Spinning at 48,000 rpm in a turbomolecular pump, this part must capture at least 450 L/s of nitrogen from an ISO-K 160 inlet and compress it against 8 mbar. In millimetres, with heights above its lower edge, it runs in a bore of 152 past six stator discs at 58–62, 68–72, 78–84, 92–98, 106–114 and 124–132, with inner radii of 54, 54, 47, 47, 33 and 33, and below 46 in a grooved drag stator of 115 bore; inside it stand a bearing tower, 96 across up to 18, 78 up to 55 and 57.2 from 66 to 89, and a shaft with a shoulder at 92, a 14.045 seat and a nut's washer at 119. Purge gas must leave slowly past the tower's head, the discs come in halves from the sides, and 1,000 balanced sets are needed a year.

Catching 450 L/s through this inlet takes fast blades: at 75 mm radius the tips reach 0.075 × 5,027 = 377 m/s. I turn the rotor from one piece of 7075-T6 and mill seven rows of flat blades on five axes. They go from 18 blades at 40°, which catch gas, to 40 at 20°, which compress it. The narrowest gap, 2π × 57/40 × sin 20° − 0.8 = 2.3 mm, admits a 2 mm cutter. Necks between the rows clear the stator rims by 1 mm.

Near 8 mbar blades no longer compress, so a smooth sleeve of 57 mm radius works in the drag stator. A free ring there carries 2,810 × 287² = 231 MPa, under half the yield, and widens by 231/71,700 × 57 = 0.18 mm of the 0.5 mm gap. The throat leaves 0.4 mm round the tower's head for 18 mm, which throttles the purge gas. Two rings of twelve tapped holes take balance screws.

The part in FreeCAD (millimetres):

```python
"""Rotor. Its lower edge lies at z = 0. Names that end in _Z are heights over the pump's floor, 111 mm below that edge."""

import FreeCAD as App
import Part
from FreeCAD import Vector
from math import radians, sin, tan


class Row:
    def __init__(self, height, angle, blades, thick, root):
        self.height = height
        self.angle = angle
        self.blades = blades
        self.thick = thick
        self.root = root


INLET, UPPER = Row(12, 40, 18, 1.2, 32), Row(8, 35, 30, 1, 36)
MIDDLE, LOWER = Row(6, 28, 36, 1, 50), Row(4, 20, 40, 0.8, 57)
STATORS = [LOWER, LOWER, MIDDLE, MIDDLE, UPPER, UPPER]
TIP_R = 75
STACK_Z = 169
GAP = 1
INNER_RIM = 3
STATOR_Z = [STACK_Z + sum(2 * (row.height + GAP) for row in STATORS[:i]) for i in range(len(STATORS))]
ROTOR_ROWS = [(LOWER, STACK_Z - GAP - LOWER.height)] + [
    (row, z + under.height + GAP) for row, under, z in zip(STATORS[:-1] + [INLET], STATORS, STATOR_Z)]
SLEEVE_Z, SLEEVE_T, HUB_Z, NUT_Z, HUB_BORE, THROAT_R, WELL_R = 111, 2, 203, 230, 14, 29, 24
TRIM_HOLES = 12
TRIM_START = 15
TRIM_D = 3
ROTOR_Z = ROTOR_ROWS[-1][1] + INLET.height
SLEEVE_TOP = ROTOR_ROWS[0][1] + LOWER.height
EXTRA = 1  # stock above the sleeve and the hub, faced off together with their blades
AXIS = Vector(0, 0, 1)


def over(foot, *corners):
    """Corners (radius, height over the floor), counted from a piece's own foot."""
    return [(r, z - foot) for r, z in corners]


def turned(outside, inside):
    """A turned piece, between two contours that both rise."""
    points = [Vector(r, 0, z) for r, z in outside + inside[::-1]]
    return Part.Face(Part.makePolygon(points + points[:1])).revolve(Vector(), AXIS, 360)


def blade(row, lean, reach, extra=0):
    """One flat blade along x; its upper edge leans toward lean * y."""
    run, half = lean * row.height / 2 / tan(radians(row.angle)), row.thick / 2 / sin(radians(row.angle))
    x, top = row.root - 1.5, row.height + extra
    end = run * (1 + 2 * extra / row.height)
    points = [Vector(x, -run - half, 0), Vector(x, -run + half, 0), Vector(x, end + half, top), Vector(x, end - half, top)]
    one = Part.Face(Part.makePolygon(points + points[:1])).extrude(Vector(reach, 0, 0))
    # The cylinder's seam is turned away from the blade
    tip = Part.makeCylinder(reach, 3 * row.height, Vector(0, 0, -row.height)).rotated(Vector(), AXIS, 180)
    return one.common(tip)


def blade_row(row, z, extra=0):
    one = blade(row, -1, TIP_R, extra).translated(Vector(0, 0, z - SLEEVE_Z))
    return [one.rotated(Vector(), AXIS, 360 * i / row.blades) for i in range(row.blades)]


def with_top_row(piece, row, z):
    """Add a piece's top blade row, then face piece and blades off in one plane."""
    stock = Part.makeCylinder(2 * TIP_R, 2 * EXTRA, Vector(0, 0, z + row.height - SLEEVE_Z))
    return piece.fuse(blade_row(row, z, EXTRA)).cut(stock)


def neck_of(stator):
    """The rotor's radius inside a stator's inner rim."""
    return stator.root - INNER_RIM - GAP


def hub_contour():
    corners = []
    for (under, z0), (above, z1), stator in zip(ROTOR_ROWS, ROTOR_ROWS[1:], STATORS):
        corners += [(under.root, z0 + under.height), (neck_of(stator), z0 + under.height), (neck_of(stator), z1), (above.root, z1)]
    # The hub starts at the first neck, and the last neck runs straight on into the inlet's root
    return over(SLEEVE_Z, *corners[1:-2], (INLET.root, ROTOR_Z + EXTRA))


BELL_R = LOWER.root - SLEEVE_T
SLEEVE_WALL = over(SLEEVE_Z, (LOWER.root, SLEEVE_Z), (LOWER.root, SLEEVE_TOP + EXTRA))
SLEEVE_BELL = over(SLEEVE_Z, (BELL_R, SLEEVE_Z), (BELL_R, 152), (43, 163), (43, SLEEVE_TOP + EXTRA))
ROTOR_BELL = over(SLEEVE_Z, (43, SLEEVE_TOP), (THROAT_R, 182), (THROAT_R, HUB_Z - 2),
                  (THROAT_R - 2, HUB_Z), (HUB_BORE / 2, HUB_Z))
ROTOR_WELL = over(SLEEVE_Z, (HUB_BORE / 2, NUT_Z), (WELL_R - 4, NUT_Z), (WELL_R, NUT_Z + 4), (WELL_R, ROTOR_Z + EXTRA))
TRIM_PLANES = [(neck_of(STATORS[i]), STATOR_Z[i] + STATORS[i].height / 2, depth) for i, depth in ((2, 5), (5, 9))]


def trim_holes(r, z, depth):
    """Radial drills that start 1 mm outside the neck."""
    drill = Part.makeCylinder(TRIM_D / 2, depth + 1, Vector(r - depth, 0, z), Vector(1, 0, 0))
    return [drill.rotated(Vector(), AXIS, 360 * i / TRIM_HOLES + TRIM_START) for i in range(TRIM_HOLES)]


# Seven blade rows and the drag sleeve in one, turning clockwise from above. The blades have no twist
hub = turned(hub_contour(), ROTOR_BELL + ROTOR_WELL)
for r, z, depth in TRIM_PLANES:
    hub = hub.cut(trim_holes(r, z - SLEEVE_Z, depth))
blades = []
for row, z in ROTOR_ROWS[1:-1]:
    blades += blade_row(row, z)
hub = hub.fuse(blades).removeSplitter()
hub = with_top_row(hub, *ROTOR_ROWS[-1])

sleeve = with_top_row(turned(SLEEVE_WALL, SLEEVE_BELL), *ROTOR_ROWS[0])

result = sleeve.fuse(hub)
Part.show(result)
```
